The front of a lift table hinges on two arms. At each arm a pair of upright lugs under the table holds the hinge pin.

From the pin's axis:
- Pin 25 mm, fixed against turning; the arm swings on it through 21°.
- The lugs hang from a flat steel plate whose underside is 56 mm above the axis and 88 mm long fore and aft.
- A locking plate lies against one lug of each pair and engages the pin. Its two M6 screws sit 23 mm above the axis, 17 mm to each side.
- The pair's inner faces are 48 mm apart.
- Load 1 kN down on each lug.
- Any lug should fit any of the four places.
- 240 a year.

One shape for all four places means a lug that is symmetrical fore and aft and has the locking screws' holes in every piece, though only half of them are used.

Strength asks little: 1,000 / (25 × 10) = 4 MPa under the pin. The M6 screws set the thickness, since 10 mm gives them a good length of thread without nuts.

The outline tapers from 80 mm at the top, which leaves 4 mm of plate at each end for the weld, to a rounded foot 28 mm below the axis. That keeps 15.5 mm of steel under the bore.

It is laser-cut from S355 plate and welded to the plate above in pairs. Only then is the 25 mm bore reamed through both lugs, because a pin in two separately made holes would bind.

CAD program (build123d, mm):

```python
"""Table lug, drawn lying flat: the pin's axis is z, and x points up to the plate."""

from functools import cache
from build123d import *

UP = (0, 0, 1)
RIGHT = (1, 0, 0)
LEFT = (-1, 0, 0)
REAR = (0, 1, 0)
STANDING, HANGING = (Align.CENTER, Align.CENTER, Align.MIN), (Align.CENTER, Align.CENTER, Align.MAX)
TABLE_Z = 726
FACING_T = 4
TABLE_T = 5
PLATE_TOP = TABLE_Z - FACING_T
PLATE_UNDER = PLATE_TOP - TABLE_T
RIB_H = 30
PIN_D = 25
ROLLER_D = 52
TRACK_T = 6
UPPER_Z = PLATE_UNDER - RIB_H - TRACK_T - ROLLER_D / 2
LUG_T = 10
LUG_PLATE_T = 6
LUG_PLATE_Y = 44
KEEPER_HOLES = [(23, -17), (23, 17)]


def at(x, y, z, way=UP, spin=0):
    """A place whose z axis points the given way."""
    return Location(Plane((x, y, z), REAR if way in (RIGHT, LEFT) else RIGHT, way)) * Rot(0, 0, spin)


def outline(points, plane=Plane.XY, r=0):
    """A polygon with corners of radius r; a point's third number is a radius of its own."""
    with BuildSketch(plane) as s:
        Polygon(*[p[:2] for p in points], align=None)
        for p in points:
            if radius := p[2] if len(p) > 2 else r:
                fillet(s.vertices().sort_by_distance((*p[:2], 0))[0], radius)
    return s.sketch


def bore(*steps):
    """Coaxial bores along z, each given as diameter, from and to."""
    for d, z0, z1 in steps:
        with Locations((0, 0, z0)):
            Cylinder(d / 2, z1 - z0, align=STANDING, mode=Mode.SUBTRACT)


def drill(d, depth, places):
    with Locations(*places):
        Cylinder(d / 2, depth, align=HANGING, mode=Mode.SUBTRACT)


def on_top(points, z):
    return [at(x, y, z) for x, y in points]


def mirrored_in_height(half):
    return [*half, *[(p[0], -p[1], *p[2:]) for p in half[::-1] if p[1]]]


@cache
def make_table_lug():
    top, half = PLATE_UNDER - LUG_PLATE_T - UPPER_Z, LUG_PLATE_Y - 4
    with BuildPart() as p:
        extrude(outline(mirrored_in_height([(top, half), (-28, 28, 24)])), LUG_T)
        bore((PIN_D, 0, LUG_T))
        drill(6, LUG_T, on_top(KEEPER_HOLES, LUG_T))
    return p.part


result = make_table_lug()
```
